A steel load tray sits on top of a delivery robot. The part wanted is the frame under the tray's flange, which brings the load to four posts and forms the visible edge of the deck.

- Tray: flange 304 × 338 mm. Its outer 5 mm step up by 1 mm, and the flat inside that step rests on this part. Its basin is 272 × 304 mm inside with 35 mm corners, in 1.2 mm sheet, and curves down from the flange with an inside radius of 4.8 mm.
- Below is a 3 mm plate, 312 × 346 mm with 15 mm corners, on posts at 272 × 306 mm centres. One M4 screw at each post clamps tray, frame and plate together.
- Worst load: 200 N leaned on the middle of a long side.
- Hands and sleeves brush the outer edge. It is wiped with disinfectant.
- Quantity: 100 a year.

Someone leaning on one side is the case that sets the section. Between posts 306 mm apart, 200 N gives 15.3 N m. The long side is 13.5 mm wide, and at 10 mm thick, with its edge rounded, it sees about 71 MPa, far below what 6061-T6 bears. It bends about 1.6 mm if the plate below gives no help.

The outline is 312 × 346 mm, flush with that plate. The opening is 285 × 317 mm, which clears the basin's curve by 0.5 mm, so the tray rests on its flange and not on its bend.

The upper outer edge is milled to a 3 mm radius for hands. That leaves a flat 306 mm wide, which still reaches past the 304 mm flange. This radius is why the frame is milled and not just cut from plate. Four 4.5 mm holes pass the screws to the posts, and the frame is painted.

The part in build123d (millimetres):

```python
"""Deck rim."""

from build123d import *

DECK_W, DECK_L, DECK_R = 310, 344, 14
RIM_Z = 437
TRAY_Z = 447
RIM_PROUD, RIM_EDGE = 1, 3
TRAY_T = 1.2
BASIN_W = 272
BASIN_L = 304
BASIN_R = 35
BASIN_LIP = 4.8
POST_X = 136
POST_Y = 153
POSTS = [(x, y) for x in (POST_X, -POST_X) for y in (-POST_Y, POST_Y)]


def rounded(width, length, radius, grow=0):
    with BuildSketch(mode=Mode.PRIVATE) as sketch:
        RectangleRounded(width + 2 * grow, length + 2 * grow, radius + grow)
    return sketch.sketch


def deck_outline(grow=0):
    return rounded(DECK_W, DECK_L, DECK_R, grow)


def basin_outline(grow=0):
    return rounded(BASIN_W, BASIN_L, BASIN_R, grow)


def rim_outline():
    with BuildSketch(mode=Mode.PRIVATE) as plan:
        add(deck_outline(RIM_PROUD))
        add(basin_outline(TRAY_T + BASIN_LIP + 0.5), mode=Mode.SUBTRACT)
        with Locations(*POSTS):
            Circle(2.25, mode=Mode.SUBTRACT)
    return plan.sketch


with BuildPart() as rim:
    extrude(rim_outline(), TRAY_Z - RIM_Z)
    fillet(rim.faces().sort_by(Axis.Z)[-1].outer_wire().edges(), RIM_EDGE)

result = rim.part
```
